- Takes 65 A from the end of a fuel cell stack to a cable. The same piece serves both ends: 4,000 a year.
- Datum: centre of the cell outline; x across, y down.
- One face lies on a graphite plate, 304 x 68 with ears 20 x 31 at (+x, +y) and (−x, −y). The other lies on a plastic end plate, whose lip covers the outer 1 mm of that outline. The lip is open at the +x side for y below 9.
- The whole clamp load, 6 kN, passes through the piece.
- It sets the gap in which an O-ring of 2.5 mm cord is squeezed; 20% is wanted.
- Plastic spigots, 14.5 in diameter, pass at (−157, −15.5) and (157, 24.5).
- Dowels, 3 thick, pass at (−166.5, −26) and (166.5, 11).
- Cable: two-hole M6 lug, holes 19 apart, outside the graphite's edge at x = 152.
- Warm, damp air, up to 75 °C. Contact resistance must stay low.

A 20% squeeze on a 2.5 mm cord leaves a gap of 2 mm, so the sheet is 2 mm thick. The tab's neck is then 32.5 x 2 mm and carries 65 A at 1.0 A/mm².

Copper keeps the loss small, and the hard-rolled temper stays flat on the graphite. It is a flat outline with holes, so laser cutting needs no tool. Nickel and a flash of gold stop the contact faces tarnishing in damp air.

The edge lies 1.5 mm inside the cell outline, 0.5 mm clear of the lip. The tab runs out to x = 182 beside the ear, with two 6.4 mm holes for the lug.

Windows of 16.5 mm clear the spigots by 1 mm all round. The one at (157, 24.5) would reach past the sheet's edge at y = 32.5, so I open it to that edge. A round hole and a slot, both 3.2 mm wide, take the dowels.

The part in FreeCAD (millimetres):

```python
"""Collector. It backs the whole of the last plate, ears included; the gas passes inside the spigots and never meets the copper."""

import FreeCAD as App
import Part
from FreeCAD import Vector

CELL_W, CELL_H, CELL_R = 304, 68, 6
EAR_W, EAR_H, EAR_ROOT_R = 20, 31, 5
PORT_X, PORT_Y = 157, (CELL_H - EAR_H) / 2
INLET_DROP, OUTLET_DROP = 3, 6  # under the manifolds' middle: the outlet runs level from the floor, under the lowest fuel groove, and drains it
DOWEL_X, DOWEL_RISE = 166.5, 7.5  # both lie over their ears' middle, so that no layer goes on turned round
DOWEL_HOLE = 3.2
DOWEL_SLOT = 3.7
COLLECTOR_T, TAB_END, TAB_R = 2, 182, 1.5  # hard-rolled copper: 150 MPa with 200 N on the tab's corner
LUG_D, LUG_X, LUG_PITCH = 6.4, 174, 19  # for a two-hole M6 cable lug
COLLECTOR_INSET, WINDOW_D, WINDOW_R = 1.5, 16.5, 0.5  # the windows clear the spigots by 1
MANIFOLDS = [(-PORT_X, PORT_Y), (PORT_X, -PORT_Y)]  # the inlet is high, the outlet low, so that water drains
FITTINGS = [(x, up - drop) for (x, up), drop in zip(MANIFOLDS, (INLET_DROP, OUTLET_DROP))]
SPIGOTS = [(x, -up) for x, up in FITTINGS]  # the same on a plate
DOWELS = [(-DOWEL_X, DOWEL_RISE + PORT_Y), (DOWEL_X, DOWEL_RISE - PORT_Y)]


def rounded_polygon(corners):
    """A polygon from square corners (x, y, radius), counter-clockwise."""
    points = [Vector(x, y, 0) for x, y, _ in corners]
    arcs = []
    for i, (_, _, radius) in enumerate(corners):
        point = points[i]
        back = (points[i - 1] - point).normalize()
        ahead = (points[(i + 1) % len(points)] - point).normalize()
        inward = back + ahead
        middle = point + inward * radius - Vector(inward).normalize() * radius
        arcs.append(Part.Arc(point + back * radius, middle, point + ahead * radius))
    edges = []
    for i, arc in enumerate(arcs):
        edges.append(Part.LineSegment(arcs[i - 1].EndPoint, arc.StartPoint).toShape())
        edges.append(arc.toShape())
    return Part.Face(Part.Wire(edges))


def cell_corners(inset=0.0):
    """The cell's outline, drawn in by inset."""
    side, ear = CELL_W / 2 - inset, CELL_W / 2 + EAR_W - inset
    top, root = CELL_H / 2 - inset, CELL_H / 2 - EAR_H + inset
    radius = CELL_R - inset
    half = [(side, root, EAR_ROOT_R + inset), (ear, root, radius), (ear, top, radius), (-side, top, radius)]
    return [(way * x, way * y, r) for way in (1, -1) for x, y, r in half]


def round_hole(x, y, diameter):
    """A cutter for a round hole."""
    return Part.makeCylinder(diameter / 2, COLLECTOR_T, Vector(x, y, 0))


def slot_hole(start, end, width):
    """A cutter for a slot between the centres of its round ends."""
    along = (end - start).normalize() * (width / 2)
    across = Vector(-along.y, along.x, 0)
    edges = [
        Part.Arc(start + across, start - along, start - across).toShape(),
        Part.LineSegment(start - across, end - across).toShape(),
        Part.Arc(end - across, end + along, end + across).toShape(),
        Part.LineSegment(end + across, start + across).toShape(),
    ]
    return Part.Face(Part.Wire(edges)).extrude(Vector(0, 0, COLLECTOR_T))


def dowel_holes():
    """A slot in the inlet's ear and a round hole in the outlet's."""
    inlet, outlet = [(x, -up) for x, up in DOWELS]
    reach = Vector((DOWEL_SLOT - DOWEL_HOLE) / 2, 0, 0)
    middle = Vector(*inlet, 0)
    return [slot_hole(middle - reach, middle + reach, DOWEL_HOLE), round_hole(*outlet, DOWEL_HOLE)]


ear, top = CELL_W / 2 + EAR_W - COLLECTOR_INSET, CELL_H / 2 - COLLECTOR_INSET
tab = [(TAB_END, -top, TAB_R), (TAB_END, 0, TAB_R), (ear, 0, EAR_ROOT_R)]
blank = rounded_polygon(cell_corners(COLLECTOR_INSET)[2:-1] + tab).extrude(Vector(0, 0, COLLECTOR_T))

holes = [round_hole(LUG_X, -top / 2 + way * LUG_PITCH / 2, LUG_D) for way in (-1, 1)]
holes += dowel_holes()
holes.append(round_hole(*SPIGOTS[0], WINDOW_D))
outlet = Vector(*SPIGOTS[-1], 0)
holes.append(slot_hole(outlet, outlet + Vector(0, WINDOW_D, 0), WINDOW_D))  # the outlet's window is open to the edge
collector = blank.cut(holes)

mouth = [Vector(PORT_X + way * WINDOW_D / 2, top, COLLECTOR_T / 2) for way in (-1, 1)]
mouth_edges = [e for e in collector.Edges if any((e.CenterOfMass - p).Length < 0.01 for p in mouth)]
collector = collector.makeFillet(WINDOW_R, mouth_edges)

result = collector
Part.show(result)
```
